Each drive wheel of an 80 kg indoor robot hangs on a swinging arm. The pin is the arm's pivot, and it must come out by hand tools when a wheel is changed.

- The arm has two plain bushes of 12 mm bore, each 12 mm long, centred 9 mm either side of the middle.
- The arm swings between two aluminium cheeks, each 6 mm thick with 32.2 mm between them. Their holes are 12 mm.
- The pin goes in from the robot's inside. A DIN 6799 size 9 clip, 1.1 mm thick, secures its outer end.
- The arm swings 7.5 degrees down and 5.75 up.
- Worst load: 400 N upward on the tyre, 61 mm outside the pin's middle.
- 2,000 a year.

The tyre stands well outside the pin, so the pin is loaded mainly by a tilting moment: 400 x 61 = 24.4 N m. The cheeks' middles are 38.2 mm apart and answer with 640 N each, plus at most 200 N each for the upward load itself. From there to the nearest bush's middle is 10 mm, so the pin bends with up to 8.4 N m. On a 12 mm shank that is about 50 MPa, which C45 carries easily.

The shank is turned to 11.95 mm, so it slides through the cheeks and runs free in the bushes. A head 16 mm across and 3 mm thick stops it at the inner cheek. At the other end a 9 mm groove begins 0.2 mm beyond the outer cheek and is 1.15 mm wide for the 1.1 mm clip. The pin is thus held endways with a little play, and the groove lies outside the stretch that bends.

The shank runs 4 mm past the cheek to back the groove, and its end has a 1 mm chamfer to find the holes. Everything is round, so one turning job makes it.

The model, in build123d:

```python
"""Pivot pin."""

from build123d import *

PIN_D = 12
CLEVIS_GAP = 32.2
CLEVIS_CHEEK = 6


def turned(profile):
    """The half section of a round piece about z, from points (radius, z)."""
    with BuildSketch(Plane.XZ) as section:
        Polygon(*profile, align=None)
    return section.sketch


def sleeve(inner, outer, z0, z1):
    return turned([(inner / 2, z0), (outer / 2, z0), (outer / 2, z1), (inner / 2, z1)])


def shaft_outline(steps):
    points = []
    for d, start, end, lead, tail in steps:
        points += [(d / 2 - lead, start)] * (lead > 0) + [(d / 2, start + lead), (d / 2, end - tail)] + [(d / 2 - tail, end)] * (tail > 0)
    return list(dict.fromkeys(points))


PIN_HALF, CLIP = CLEVIS_GAP / 2 + CLEVIS_CHEEK, (9, 18.5, 1.1)  # DIN 6799: groove, outside, thickness
PIN_GROOVE = (PIN_HALF + 0.2, PIN_HALF + 0.25 + CLIP[2])
PIN_STEPS = [(PIN_D + 4, -PIN_HALF - 3, -PIN_HALF, 0.5, 0), (PIN_D - 0.05, -PIN_HALF, PIN_HALF + 4, 0, 1)]

with BuildPart() as pin:
    revolve(turned([(0, PIN_STEPS[0][1]), *shaft_outline(PIN_STEPS), (0, PIN_STEPS[-1][2])]), Axis.Z)
    revolve(sleeve(CLIP[0], PIN_D, *PIN_GROOVE), Axis.Z, mode=Mode.SUBTRACT)

result = pin.part
```
